A robot drives up to a dock and charges through bare contacts in its skirt. This part is one such contact.

Datum: the front face of the insulating plate, 6 mm thick, that carries it inside the skirt.
- The dock's contact must be met 25 mm ahead of the datum, on a flat face.
- The skirt's opening is 37.2 wide and 9.2 high, and the part must not touch it.
- The plate has two holes, 12 mm to each side of the middle. An M3 × 12 screw comes through one. Through the other, a terminal post with 5 mm of M3 thread bears directly on the part.
- 5 A, 24 V, for hours each day.
- The dock's contact rubs at every docking; floors are mopped nearby.

Each robot has two pairs: 6,000 a year.

The contact is a solid block, because it has to bridge 25 mm from the plate to the dock and carry current all the way. Free-cutting brass conducts well and taps cleanly. Nickel plating keeps the rubbed face from tarnishing.

- 36 × 8 mm leaves 0.6 mm all round in the skirt's opening.
- The 25 mm depth runs straight from plate to dock, so the contact face is flat and needs no separate tip.
- The long edges have a radius of 1 mm, so the dock's contact rides on without catching. This makes the section constant along the 36 mm, and the piece can be sawn from bar.
- Two M3 threads, 9 mm deep, lie 12 mm to each side. The screw enters 6 mm and the post 5 mm, so neither bottoms. Both holes are the same, so the piece fits either way round.

The model, in build123d:

```python
"""Charging strip."""

from build123d import *

RADIUS = 250
CONTACT_W = 36
CONTACT_H = 8
DOCK_Y = 225
CONTACT_SCREW_X = 12


def pairs(*places):
    return [(side * x, y) for x, y in places for side in (-1, 1)]


BASE = (Align.CENTER, Align.CENTER, Align.MIN)


def holes(*sets):
    """A sketch of round holes from (diameter, places) pairs; tapped holes stand at their major diameter."""
    with BuildSketch() as sketch:
        for d, places in sets:
            with Locations([tuple(p)[:2] for p in places]):
                Circle(d / 2)
    return sketch.sketch


with BuildPart() as part:
    Box(CONTACT_W, CONTACT_H, RADIUS - DOCK_Y, align=BASE)
    fillet(part.edges().filter_by(Axis.X), 1)
    for d, depth in ((3, 9), (2.5, 11)):
        extrude(holes((d, pairs((CONTACT_SCREW_X, 0)))), depth, mode=Mode.SUBTRACT)

result = part.part
```
